- Gripping finger of an air-driven drain grab; three stand 120 degrees apart and close together. 900 a year.
- Datum: the claw's pivot, 22 mm out from the head's axis.
- Pivot: 4.46 mm screw shank across a slot 5.4 mm wide. The head's front face is 12 mm ahead of the pivot.
- Drive: a 3 mm pin moves parallel to the axis, 14 mm inboard of the pivot, from 4.4 mm ahead of it (open) to 2.9 mm behind (shut). It pulls back with 155 N, or at most 310 N at the highest air pressure with the claws sharing evenly.
- Wanted: 30 N at the tip; objects of 10 to 60 mm, stones and tools, often slippery.
- Open, nothing may stand more than 59 mm from the head's axis. Shut, the three mustn't clash.
- It must come off outward when the pivot screw is out, with the pin left in place.
- Sewage and sand.

The profile does all the work, so the claw is cut by laser from 5 mm stainless 420 plate. The fork is milled, then the piece is hardened and the pivot hole ground.

With 155 N on a 14 mm arm, 30 N is available 72 mm from the pivot, and that is where I put the tip. The pin's travel turns the claw 29 degrees. This takes the tip from 38 mm off the axis, wide enough for a 60 mm stone, to 1.9 mm; three 5 mm plates would touch at 1.4 mm. The bowed back reaches 50.3 mm from the axis when open.

The heel is an open fork, so the claw pulls off the pin outward. Its slot is 3.15 mm wide, with a 5 mm vee at the mouth to find the pin again. Six teeth with round gullets and a hooked tip hold wet things that friction would let slip.

CAD program (build123d, mm):

```python
"""Claw."""

import math
from build123d import *

PIVOT_R, PIVOT_Z = 22, 8.5
PIVOT_D = 4.5
HEEL_ANGLE = 17.5  # the fork leans forward so far with the claws open
CLAW_T = 5
CLAW_BACK = [(23.4, 3.2, 4), (50.3, 41.5, 48), (50.3, 65, 52), (46.8, 79.5, 7.5), (37.4, 79.3, 0.35)]
CLAW_HOOK = [(42, 76.7, 4.2), (42.4, 70.6, 1.6)]
CLAW_TEETH = [(35.1, 66.7), (34.9, 58.6), (33.8, 50.8), (31.6, 43.2), (28.1, 36), (23.6, 29.6)]  # tip to root
CLAW_GULLETS = [(45.8, 63.5), (45.3, 54.6), (43.3, 45.8), (40.2, 37.3), (36.1, 29.5)]  # where the flanks would meet
TOOTH_R, GULLET_R = 0.5, 2.3
CLAW_THROAT = [(28.7, 24.2, 2.8), (20.5, 14.1, 5)]
FORK_REACH, FORK_TIP_W, FORK_TIP_R = 16, 6.8, 0.5
FORK_MOUTH_W, FORK_MOUTH_L, FORK_MOUTH_R = 5, 2.5, 0.3  # a vee that leads the pin in
FORK_W, FORK_ROOT = 3.15, 13.4  # the slot, and the centre of its round end from the pivot


def on_fork(along, across):
    """A point of the heel, from the pivot: along the fork, and across it toward the front."""
    a = math.radians(HEEL_ANGLE)
    return (-along * math.cos(a) + across * math.sin(a), along * math.sin(a) + across * math.cos(a))


def claw_outline():
    """The claw about its pivot: x outward, y forward."""
    teeth = [(*CLAW_TEETH[0], TOOTH_R)]
    for gullet, tooth in zip(CLAW_GULLETS, CLAW_TEETH[1:]):
        teeth += [(*gullet, GULLET_R), (*tooth, TOOTH_R)]
    corners = [(r - PIVOT_R, z - PIVOT_Z, radius) for r, z, radius in CLAW_BACK + CLAW_HOOK + teeth + CLAW_THROAT]
    prong = [(FORK_TIP_W / 2, FORK_TIP_R), (FORK_MOUTH_W / 2, FORK_MOUTH_R)]
    corners += [(*on_fork(FORK_REACH, across), radius) for across, radius in prong]
    corners += [(*on_fork(FORK_REACH - FORK_MOUTH_L, 0), FORK_MOUTH_R)]
    corners += [(*on_fork(FORK_REACH, -across), radius) for across, radius in reversed(prong)]
    with BuildSketch() as outline:
        Polygon(*[(x, y) for x, y, _ in corners], align=None)
        for x, y, radius in corners:
            fillet(outline.vertices().sort_by_distance((x, y, 0))[0], radius)
    return outline.sketch


with BuildPart() as claw:
    extrude(claw_outline(), CLAW_T, dir=(0, 0, 1))
    Hole(PIVOT_D / 2)
    with BuildSketch():
        with Locations(on_fork(FORK_REACH, 0)):
            SlotCenterToCenter(2 * (FORK_REACH - FORK_ROOT), FORK_W, rotation=-HEEL_ANGLE)
    extrude(amount=CLAW_T, mode=Mode.SUBTRACT)

result = claw.part
```
